Two of these lock a rotary table by pulling its rim back against the body's ring face. Heights are from that face, radii from the table's axis.

- Body: a boss level with the ring face, 25 mm wide, reaching out to 121 mm radius.
- Clamp screw: M8, at 110 mm radius, pressing down with 5.8 kN through 16 mm shims.
- Table: rim at 100 mm radius, with a groove 4 mm wide and 4 mm deep. The groove's lower wall, at 11.5 mm height, has a 0.4 mm broken edge and must be pulled down with at least 2.5 kN.
- Eased by 0.2 mm, the clamp lets the table turn.
- The block must not turn with its screw.
- An O-ring on the screw, 9.1 mm across, goes in from above and must rub in the block, to hold an eased lever.
- Height at most 15.5 mm.
- Coolant and chips.
- 800 a year.

The block works as a rocker: a heel on the boss, a lip in the groove and the screw between them. The heel is a 4 mm strip. The rest of the underside is cut back 0.5 mm, so only the heel touches. It lies about 10 mm outside the screw and the lip's contact 12 mm inside, so the lip pulls 5.8 x 10 / 22 = 2.6 kN.

The lip is 3.5 mm thick, which leaves 0.5 mm of freedom in the groove. At its root it bends with about 2,600 N x 2.25 mm / 51 mm3 = 115 MPa. Hardened and tempered 42CrMo4 bears that easily.

The block is milled from flat bar. Its inner face follows the rim with 0.3 mm of gap, and this curve stops it from turning. The 8.4 mm bore squeezes the O-ring. A rounded 20 degree mouth, 9.9 mm wide, lets the ring in uncut.

The model, in build123d:

```python
"""Clamp block. x points away from the table; the screw's axis is the origin."""

from math import radians, tan
from build123d import *

CLEAR = {5: 5.5, 6: 6.6, 8: 8.4}
HEIGHT = 104
RING_Z = 66
CLAMP_R = 110
BOSS_R = 122
TABLE_T = HEIGHT - RING_Z
GROOVE_Z = -26.5
BLOCK_W, BLOCK_H, BLOCK_IN, LIP_IN, HEEL_W, RELIEF = 25, 15, 100.3, 96.5, 4, 0.5
LIP_Z = TABLE_T + GROOVE_Z
CLAMP_LEVER = dict(d=10, ball=17, reach=57)
CLAMP_SCREW = dict(d=8, length=28.5, plain=8, head_l=20, lever_z=8.5, lever_d=CLAMP_LEVER["d"])
MOUTH_L, MOUTH_ANGLE, MOUTH_R = 2, 20, 0.5  # the ring's rounded lead-in in the block, ISO 3601-2
UP = (Align.CENTER, Align.CENTER, Align.MIN)


def block_bore():
    """Half section of the screw's hole, which flares to let the O-ring in."""
    r = CLEAR[CLAMP_SCREW["d"]] / 2
    mouth = r + MOUTH_L * tan(radians(MOUTH_ANGLE))
    with BuildSketch(Plane.XZ) as section:
        Polygon((0, 0), (r, 0), (r, BLOCK_H - MOUTH_L), (mouth, BLOCK_H), (2 * r, BLOCK_H), (0, 2 * BLOCK_H), align=None)
        fillet([row.sort_by(Axis.X)[0] for row in section.vertices().group_by(Axis.Y)[1:3]], MOUTH_R)
    return section.sketch


outer, inward = BOSS_R - CLAMP_R, (Align.MAX, Align.CENTER, Align.MIN)
with BuildPart() as block:
    with Locations((outer, 0)):
        Box(BOSS_R, BLOCK_W, BLOCK_H, align=inward)
    with Locations((outer - HEEL_W, 0)):
        Box(BOSS_R, BLOCK_W, RELIEF, align=inward, mode=Mode.SUBTRACT)
    with Locations((-CLAMP_R, 0)):
        Hole(LIP_IN)
        Cylinder(BLOCK_IN, LIP_Z, align=UP, mode=Mode.SUBTRACT)
    revolve(block_bore(), Axis.Z, mode=Mode.SUBTRACT)

result = block.part
```
